A stud in a rack rail holds itself in the square hole with a springy latch; this piece, pushed over the stud by hand, must stop the latch folding, stay on by itself, and lie between rail and painted equipment ear under up to 470 N. From the stud's axis and the rail's front, the shank is 6 mm round with a 1 mm root fillet, and runs on into the hole as a rib reaching 1.9 towards the latch; a crossbar 12 high spans 4.6 on one side to 1.2 on the latch side, its face 1.5 to 2.5 forward; the latch, 9 high, starts at 3.6 in the tightest hole, and its tab reaches 6.5 out and 2.5 forward. The rail is 1.2 to 2.2 thick, its square hole is 9.2 to 9.89 wide with one edge 4.6 from the axis on the side away from the latch, the next hole can be 12.7 away, and we need 2,000,000 a year.

The force has to reach the rail and not the crossbar, so the back has a channel 2.6 mm deep. Its roof clears the bar by 0.1 mm at the closest and 1.1 mm at the most. Even if the narrow pad beside the channel took all 470 N, its 33 mm² would see 14 MPa.

Polypropylene suits this: it is soft against paint and gives enough for a push fit. Four small ribs pinch the crossbar by 0.12 mm a side and keep the washer on.

Two prongs, one each side of the rib, fill the gap behind the latch. They are 2.3 mm thick at the root, which just fits the tightest hole, and taper to 1.6 mm to find their way in. At 2.8 mm long they pass right through the thickest rail. A pocket takes the tab.

The plate is 12.2 mm high, under the 12.7 spacing. It is injection moulded with a straight pull, as channel, pocket and prongs all open to the back.

The part in FreeCAD (millimetres):

```python
"""Lock washer, with z = 0 on the rail's front.

LEDGE_Z, SEAT_Z and LIP_Z are heights on the stud, from the foot of its spring.
The ledges are the ends of its crossbar; its lip hooks behind the rail.
"""

import FreeCAD as App
import Part
from FreeCAD import Vector
from math import cos, radians, sin, tan

DRAFT, CORNER_R = 0.6, 0.2
RAIL_MIN, RAIL_MAX = 1.2, 2.2  # the rails that are clamped between the stud's lip and the washer's pads
RAIL_PLAY, PLAY = 0.2, 0.1  # from the thickest rail to the ledges, and between washer and stud
BACK_X, FRONT_X = -4.6, 1.2  # the back lies against the hole's edge and centres the shank within 0.35
LEDGE_Z = 16
LEDGE_T = 1.3
SEAT_Z = LEDGE_Z + LEDGE_T
LIP_Z = LEDGE_Z - RAIL_MAX - RAIL_PLAY
WASHER_L, WASHER_R, ROOF_T = 15, 0.4, 0.9
WASHER_W = 12.2  # under the 12.7 between neighbouring EIA-310 holes
CHANNEL_H = SEAT_Z - LIP_Z - RAIL_MIN + PLAY
WASHER_T = CHANNEL_H + ROOF_T
GRIP_Y, GRIP_R, GRIP_TIGHT = 3.7, 0.4, 0.12  # four ribs in the channel pinch the stud and keep the washer on
BORE_D, BORE_LEAD = 6.4, 0.5  # clears the shank and the fillet at its root
PRONG_X = FRONT_X + PLAY
PRONG_L, PRONG_ROOT, PRONG_TIP, PRONG_R = 2.8, 2.3, 1.6, 0.4  # they just pass behind the latch in a hole of 9.2
PRONG_Y, PRONG_T = 3.7, 1.6  # one each side of the shank
POCKET_X, POCKET_W, THROAT_W = (PRONG_X + PRONG_ROOT, 6.6), 9.6, 4.8  # takes the latch's tab and opens into the bore
THROAT_R = 0.002  # all but sharp at z = 0, and wider with the draft

Z_AXIS = Vector(0, 0, 1)


def drafted(corners, height):
    """A solid on z = 0 that narrows upwards by the draft.

    The corners are right-angled, counterclockwise, each as (x, y, radius).
    """
    inset = height * tan(radians(DRAFT))
    points = [Vector(x, y, 0) for x, y, _ in corners]
    sides = []
    for i, (_, _, radius) in enumerate(corners):
        following = (i + 1) % len(corners)
        corner = points[i]
        before = (corner - points[i - 1]).normalize()
        after = (points[following] - corner).normalize()

        # rounded corner
        start = corner - before * radius
        centre = start + after * radius
        slope = Z_AXIS.cross(before) * inset + Z_AXIS * height
        flank = Part.makeLine(start, start + slope)
        sides.extend(flank.revolve(centre, before.cross(after), 90).Faces)

        # flat wall to the next corner
        start = corner + after * radius
        end = points[following] - after * corners[following][2]
        slope = Z_AXIS.cross(after) * inset + Z_AXIS * height
        sides.append(Part.Face(Part.makePolygon([start, end, end + slope, start + slope, start])))

    caps = []
    for z in (0, height):
        rim = [e for side in sides for e in side.Edges if abs(e.CenterOfMass.z - z) < 1e-6]
        caps.append(Part.Face(Part.Wire(Part.sortEdges(rim)[0])))
    shell = Part.Shell(sides + caps)
    shell.sewShape()
    return Part.Solid(shell)


def rectangle(x_min, x_max, y, width, z):
    """A wire at height z, centred on y."""
    return Part.makePolygon([
        Vector(x_min, y - width / 2, z),
        Vector(x_max, y - width / 2, z),
        Vector(x_max, y + width / 2, z),
        Vector(x_min, y + width / 2, z),
        Vector(x_min, y - width / 2, z),
    ])


def round_ended(radius, length):
    """A rib along z, with a ball end about the origin, that thickens by the draft."""
    middle, end = radians(-(90 + DRAFT) / 2), radians(-DRAFT)
    bottom = Vector(0, 0, -radius)
    side = Vector(radius * cos(end), 0, radius * sin(end))
    top = side + Vector(length * sin(radians(DRAFT)), 0, length * cos(radians(DRAFT)))
    ball = Part.Arc(bottom, Vector(radius * cos(middle), 0, radius * sin(middle)), side).toShape()
    profile = Part.Wire([
        ball,
        Part.makeLine(side, top),
        Part.makeLine(top, Vector(0, 0, top.z)),
        Part.makeLine(Vector(0, 0, top.z), bottom),
    ])
    return Part.Face(profile).revolve(Vector(0, 0, 0), Z_AXIS, 360)


grip = round_ended(GRIP_R, CHANNEL_H - CORNER_R)

outline = [
    (-WASHER_L / 2, -WASHER_W / 2, WASHER_R),
    (WASHER_L / 2, -WASHER_W / 2, WASHER_R),
    (WASHER_L / 2, WASHER_W / 2, WASHER_R),
    (-WASHER_L / 2, WASHER_W / 2, WASHER_R),
]
washer = drafted(outline, WASHER_T)
washer.rotate(Vector(0, 0, 0), Vector(1, 0, 0), 180)  # widest at the top
washer.translate(Vector(0, 0, WASHER_T))

# channel for the ledges, pocket for the tab
channel_y = (WASHER_W + 1) / 2
recess = [
    (BACK_X - PLAY, -channel_y, WASHER_R),
    (FRONT_X + PLAY, -channel_y, WASHER_R),
    (FRONT_X + PLAY, -THROAT_W / 2, THROAT_R),
    (POCKET_X[0], -THROAT_W / 2, THROAT_R),
    (POCKET_X[0], -POCKET_W / 2, WASHER_R),
    (POCKET_X[1], -POCKET_W / 2, WASHER_R),
    (POCKET_X[1], POCKET_W / 2, WASHER_R),
    (POCKET_X[0], POCKET_W / 2, WASHER_R),
    (POCKET_X[0], THROAT_W / 2, THROAT_R),
    (FRONT_X + PLAY, THROAT_W / 2, THROAT_R),
    (FRONT_X + PLAY, channel_y, WASHER_R),
    (BACK_X - PLAY, channel_y, WASHER_R),
]
washer = washer.cut(drafted(recess, CHANNEL_H))
ceiling_edges = [
    e for e in washer.Edges
    if abs(e.CenterOfMass.z - CHANNEL_H) < PLAY and abs(e.CenterOfMass.y) < POCKET_W / 2 + PLAY
]
washer = washer.makeFillet(CORNER_R, ceiling_edges)

for y in (-PRONG_Y, PRONG_Y):  # prongs fill the gap behind the latch
    root = rectangle(PRONG_X, PRONG_X + PRONG_ROOT, y, PRONG_T, 0)
    tip = rectangle(PRONG_X + PLAY, PRONG_X + PLAY + PRONG_TIP, y, PRONG_T - 2 * PLAY, -PRONG_L)
    prong = Part.makeLoft([root, tip], True)
    tip_edges = [e for e in prong.Edges if e.CenterOfMass.z < PLAY - PRONG_L]
    washer = washer.fuse(prong.makeFillet(PRONG_R, tip_edges))

stand_off = GRIP_R - GRIP_TIGHT - GRIP_Y * tan(radians(DRAFT))  # ribs, against the stud's drafted faces
for x in (BACK_X - stand_off, FRONT_X + stand_off):
    for y in (-GRIP_Y, GRIP_Y):
        washer = washer.fuse(grip.translated(Vector(x, y, GRIP_R + PLAY)))

bore = Part.Face(Part.makePolygon([
    Vector(0, 0, -PRONG_L - 1),
    Vector(BORE_D / 2 + BORE_LEAD, 0, -PRONG_L - 1),
    Vector(BORE_D / 2 + BORE_LEAD, 0, CHANNEL_H),
    Vector(BORE_D / 2, 0, CHANNEL_H + BORE_LEAD / tan(radians(82 / 2))),
    Vector(BORE_D / 2, 0, WASHER_T + 1),
    Vector(0, 0, WASHER_T + 1),
    Vector(0, 0, -PRONG_L - 1),
])).revolve(Vector(0, 0, 0), Z_AXIS, 360)
washer = washer.cut(bore).removeSplitter()

result = washer
Part.show(result)
```
